With this arm and its tongs an automaton's smith holds a horseshoe, lifts it at least 4 mm and lays it back on the anvil. From the shoulder axis, x runs toward the anvil; depth counts backward from his middle plane. The arm turns on a 3 mm screw between faces at depths of 10.4 and 18.8 mm. A push rod with a ball tip of 3 mm radius stands at x 9, depth 15.5, and its ball's centre rises from 16 to 13 mm below the axis. The shoe, 0.34 g, lies with its top 15 mm below the axis and its middle at x 33. Its leg nearer the smith ends at x 27.5, depth -1, with a tenon 3 x 2 mm and 2.4 high at depth -2. The anvil's face is 18 mm below the axis. A hammer strikes in front of depth -6.5. Number a year: 100.

The rod's 3 mm must become a visible lift 33 mm out. The forearm's underside slopes at 20° and passes 8.5 mm from the axis. It leaves 0.45 mm to the lowered rod, so the shoe really rests on the anvil. The full lift turns the arm by 11°, about 9° after play, and raises the shoe about 5 mm.

The arm lies behind the smith while the shoe lies in front of his middle plane, so a jaw of 5.5 x 4 mm reaches 22.6 mm across. It ends 2.4 mm short of the hammer. A mortise with 0.2 mm of play takes the shoe's tenon for gluing. A small stop behind the heel props the shoe when something presses on its toe; it ends 0.4 mm above the anvil.

A boss makes the bore 7.8 mm long against sway. PLA is printed with the outer side on the bed and the jaw upward, so little overhangs: the small stop, which has a sloping side, and the mortise's roof, which bridges 3.2 mm.

The part in build123d (millimetres):

```python
"""Tongs arm. The origin is on the shoulder axis; y points up, and z runs forward from the arm's outer side, at depth 18.5."""

from math import atan2, cos, degrees, radians, sin
from build123d import *

RUN_PLAY = 0.3  # on the diameter
KEY_PLAY = 0.2  # on the diameter
LAYER = 0.2
SCREW_D = 3
BOX_H = 72
BASE_T = 5
FOOT_H = 6
SHAFT_H = 27
DECK_T = 5
BOX_Z = FOOT_H + BASE_T
DECK_Z = BOX_Z + BOX_H
TOP_Z = DECK_Z + DECK_T
SHAFT_Z = BOX_Z + SHAFT_H
LOBE_R = 9
ROD_D = 6
ROD_L = 76
ROD_Y = 15.5
SMITH_X = -9
SHOULDER_H, SHOULDER_D = 48, 8.5
SHOULDER_Z = TOP_Z + SHOULDER_H
ARM_T = 6
ARM_HUB_D = 11
ARM_BOSS_L = 1.8  # lengthens the bore, so that hammer and jaw don't sway into each other
HAND_D, HAND_X, HAND_Z = 7.6, 16.8, -12.2
FOREARM_SLOPE, FOREARM_W, ELBOW_AT, TONGS_GAP = 20, 6.4, 6.5, 0.45
JAW_X, JAW_W, JAW_H, JAW_L = 25, 5.5, 4, 22.6
ARM_Y = ROD_Y + ARM_T / 2
STUMP_X = 24
STUMP_H = 12
ANVIL_H = 18
SHOE_R, SHOE_W, SHOE_LEG, SHOE_T, SHOE_Y = 7, 3, 6, 3, -7
TENON_L, TENON_H = 2, 2.4  # across the shoe's heel, glued into the jaw
HEEL_STOP_W, HEEL_STOP_H, HEEL_STOP_T = 3.2, 2.6, 1  # under the jaw, glued to the heel's end
ANVIL_Z = TOP_Z + STUMP_H
SHOE_Z = ANVIL_Z + ANVIL_H - SHOULDER_Z  # below the shoulder axis
STRIKE_Z = SHOE_Z + SHOE_T
TENON_X, TENON_Y = SHOE_W / 2 - SHOE_R, SHOE_LEG - TENON_L / 2
ON_FLOOR = (Align.CENTER, Align.CENTER, Align.MIN)


def polar(r, angle):
    return Vector(r * cos(radians(angle)), r * sin(radians(angle)))


def dome_height(cam_radius):
    """The centre of a rod's dome above the shoulder axis."""
    return SHAFT_Z + cam_radius + ROD_L - ROD_D / 2 - SHOULDER_Z


FOREARM_UNDER = SMITH_X * sin(radians(FOREARM_SLOPE)) - dome_height(LOBE_R) * cos(radians(FOREARM_SLOPE)) - ROD_D / 2 - TONGS_GAP

elbow = polar(ELBOW_AT, -FOREARM_SLOPE) + polar(FOREARM_UNDER - FOREARM_W / 2, -FOREARM_SLOPE - 90)
with BuildPart() as arm:
    # Upper arm, forearm, hand and reins
    with BuildSketch():
        Circle(ARM_HUB_D / 2)
        with Locations(elbow):
            Circle(FOREARM_W / 2)
            Rectangle((Vector(HAND_X, HAND_Z) - elbow).length, FOREARM_W, rotation=-FOREARM_SLOPE, align=(Align.MIN, Align.CENTER))
        Rectangle(elbow.length, FOREARM_W, rotation=degrees(atan2(elbow.Y, elbow.X)), align=(Align.MIN, Align.CENTER))
        with Locations((HAND_X, HAND_Z)):
            Circle(HAND_D / 2)
        with Locations((HAND_X, STRIKE_Z)):
            Rectangle(JAW_X - HAND_X, JAW_H, align=Align.MIN)
    extrude(amount=ARM_T, dir=(0, 0, 1))
    Cylinder(SHOULDER_D / 2, ARM_T + ARM_BOSS_L, align=ON_FLOOR)
    Hole((SCREW_D + RUN_PLAY) / 2)
    # Jaw
    with Locations((JAW_X, STRIKE_Z)):
        Box(JAW_W, JAW_H, JAW_L, align=Align.MIN)
    # Mortise for the horseshoe's tenon
    with Locations((STUMP_X - SMITH_X + TENON_X, STRIKE_Z, ARM_Y - SHOE_Y - TENON_Y)):
        Box(SHOE_W + KEY_PLAY, TENON_H + LAYER, TENON_L + KEY_PLAY, align=(Align.CENTER, Align.MIN, Align.CENTER), mode=Mode.SUBTRACT)
    # Stop behind the heel, which props the shoe against a load on its toe
    with BuildSketch(Plane.YZ.offset(JAW_X + JAW_W)):
        with Locations((STRIKE_Z, ARM_Y - SHOE_Y - SHOE_LEG - KEY_PLAY / 2)):
            Polygon((0, 0), (-HEEL_STOP_H, 0), (-HEEL_STOP_H, -HEEL_STOP_T), (0, -HEEL_STOP_T - HEEL_STOP_H), align=None)
    extrude(amount=HEEL_STOP_W, dir=(-1, 0, 0))

result = arm.part
```
